Under a rover's frame a flat nylon bar swings in a horizontal plane and links the two suspension arms. It needs a firm stop on each side at 9 degrees of swing.

Heights are measured down from the underside of the frame's slotted rail. The rail's slot is 6.2 mm wide and holds an M5 nut. An M5 x 20 button-head screw comes up from below into that nut, and its tip enters a drilled hole in the rail, which fixes its position. The bar's front edge is upright from 5 to 13.6 mm down and bevelled below that. At 9 degrees it must be stopped 6 mm from the screw's axis. A hard knock on a wheel can press it there with about 250 N. Stones may brush past underneath. We need ten a year.

A plain round post on the screw does it, since the bar can meet it at any angle and the post needs no lining up. The stopping distance sets the diameter: 12 mm. That also straddles the 6.2 mm slot with a firm foot on both lips.

At 11 mm long it covers 6 mm of the bar's upright edge and ends above the bevel. The screw's head, 9.5 mm across, is smaller than the post, so the bar never strikes it, and it stays higher than the bar's underside.

The 250 N acts about 8 mm below the rail, a moment of 2 N m, which the clamped foot resists easily. I turn it from 6061 bar with a 5.2 mm bore. Metal keeps the screw tight where plastic would creep under the head.

The part in build123d (millimetres):

```python
"""Stop post."""

from functools import cache
from build123d import *

STOP_D, STOP_BORE, STOP_L = 12, 5.2, 11


def round_bar(plane, d, length, mode=Mode.ADD):
    with BuildSketch(plane) as outline:
        Circle(d / 2)
    extrude(outline.sketch, amount=length, dir=plane.z_dir, mode=mode)


def bore(plane, d, depth, lead=0.0):
    """A hole that enters at the plane and runs along its z, with a lead-in chamfer."""
    round_bar(plane, d, depth, Mode.SUBTRACT)
    if lead:
        add(Solid.make_cone(d / 2 + lead, d / 2, lead, plane), mode=Mode.SUBTRACT)


def ring(outer, inner, length):
    with BuildPart() as part:
        round_bar(Plane.XY, outer, length)
        bore(Plane.XY, inner, length)
    return part.part


@cache
def make_stop_post():
    return ring(STOP_D, STOP_BORE, STOP_L)


result = make_stop_post()
```
